A small blue lamp should make a whole round window glow on a toy robot's shoulder. Please design the window.

It sits across the seam of two shells, which close round it. Together they form an opening 14.2 mm across and, behind it, a groove 16.2 mm across and 1.3 mm wide. One side of the groove is flat, 7.28 mm from the window's axis. The outer face of the surround is about 2.5 mm in front of the groove.

The lamp comes from behind, on the axis. Its body is 3 mm across and 5.2 mm long, including a base flange 3.8 mm across and 1 mm thick. The window has to carry it, and must not turn, because the lamp's leads would twist.

Children must not be able to pull it out, and the toy is dropped from 850 mm. There are four in each robot, 240,000 a year.

The window is of light-diffusing polystyrene with a violet tint. It is cheap, and it moulds to a bright surface.

The window is a domed cap, 14 mm across and 6.5 mm high, so it stands proud of its surround and shows from the side. A 16 mm flange, 1.1 mm thick, lies in the groove. Once the shells are closed, it cannot come out unless something breaks. A flat on the flange, 7.2 mm from the axis, meets the flat of the groove and stops it turning. A second, shallower flat leaves room for the gate's mark.

In the middle a tube with a 3.05 mm bore takes the lamp, whose flange stops against the tube's end. The lamp is glued there.

A bare lamp behind clear plastic shows as one bright dot. So the underside of the dome carries a grid of ribs, 0.8 mm wide at 2.4 mm pitch and 0.3 mm high, which breaks up the light. But the grid ends at the tube, 2.6 mm from the axis. Straight ahead of the lamp the wall is smooth and 1.5 mm thick, and in a clear grade the bright dot would still show there. That is why the polystyrene is a light-diffusing grade: it scatters the light inside the wall, ahead of the lamp too. It also holds back some of the light. Before the window is made, a lit sample must show that the glow reaches the rim. The wall is about 1.3 mm. How it stands the drop has to be tested.

CAD program (FreeCAD, mm):

```python
"""Shoulder lens, of light-diffusing polystyrene: no ribs break up the light straight ahead of the lamp."""

import math
import FreeCAD as App
import Part
from FreeCAD import Vector

POD_LENS_D = 14
POD_LENS_FLANGE = 16
POD_LENS_KEY = 7.2  # a flat of the flange, this far from its middle, lies on the flat of the groove
LAMP_D = 3
POD_LAMP_SEAT = 0.6  # a lamp sits in a socket of each lens, this far from its base


def post(at, d, low, high, lean):
    """A round post along z, d across at its low end."""
    far = d - 2 * (high - low) * math.tan(math.radians(lean))
    return Part.makeCone(d / 2, far / 2, high - low, Vector(*at, low))


def core_pin(at, d, low, high):
    """A drafted hole that is d across at its high end, and opens toward low."""
    return post(at, d + 2 * (high - low) * math.tan(math.radians(0.6)), low, high, 0.6)


def lens_dome(radius, rim, crown):
    """A spherical cap on a short drum."""
    edge = radius - 0.05
    ball = (edge ** 2 + (crown - rim) ** 2) / (2 * (crown - rim))
    half_angle = math.asin(edge / ball) / 2
    top = Vector(0, 0, crown)
    middle = Vector(ball * math.sin(half_angle), 0, crown - ball + ball * math.cos(half_angle))
    shoulder = Vector(edge, 0, rim)
    outline = Part.makePolygon([top, Vector(0, 0, 0), Vector(radius, 0, 0), shoulder])
    cap = Part.Arc(shoulder, middle, top).toShape()
    profile = Part.Face(Part.Wire(outline.Edges + [cap]))
    return profile.revolve(Vector(0, 0, 0), Vector(0, 0, 1), 360)


def prisms(radius, rim, crown, pitch):
    """The room under a lens, with the grid of ribs that breaks up the light."""
    count = int(radius * 0.8 / pitch + 0.5)
    height = crown + 1
    ribs = []
    for i in range(2 * count):
        middle = (i - count + 0.5) * pitch
        ribs.append(Part.makeBox(0.8, 3 * radius, height, Vector(middle - 0.4, -1.5 * radius, 0)))
        ribs.append(Part.makeBox(3 * radius, 0.8, height, Vector(-1.5 * radius, middle - 0.4, 0)))
    grid = ribs[0].multiFuse(ribs[1:]).removeSplitter()
    grid = grid.common(Part.makeCylinder(radius - 0.6, height))

    # at 18 degrees the seam of the domes runs along a rib, and splits no prism
    seam = App.Rotation(Vector(0, 0, 1), 18)
    room = lens_dome(radius, rim, crown)
    room = room.transformed(App.Placement(Vector(0, 0, 0), seam).toMatrix())
    below = lens_dome(radius, rim + 1, crown + 1)
    below = below.transformed(App.Placement(Vector(0, 0, -1.3), seam).toMatrix())
    return room.cut(grid.cut(below))


def shoulder_lens_form():
    """The outside of the moulding, and the room that the mould's core takes out of it."""
    room = prisms(POD_LENS_D / 2 - 1.3, 2.7, 5.2, 2.4)
    room = room.cut(post((0, 0), LAMP_D + 2.2, POD_LAMP_SEAT, 7, -0.6))
    room = room.fuse(core_pin((0, 0), LAMP_D + 0.05, 0.3, 5))  # with the lamp's socket

    # A flat on the rim at +x leaves room for the gate's vestige.
    gate_flat = POD_LENS_FLANGE / 2 - 0.45
    flange = Part.makeCylinder(POD_LENS_FLANGE / 2, 1.1).common(
        Part.makeBox(POD_LENS_KEY + gate_flat, 20, 3, Vector(-POD_LENS_KEY, -10, -1)))
    skin = lens_dome(POD_LENS_D / 2, 3.5, 6.5).fuse(flange).removeSplitter()
    return skin, room


skin, hollow = shoulder_lens_form()

result = skin.cut(hollow).removeSplitter()
Part.show(result)
```
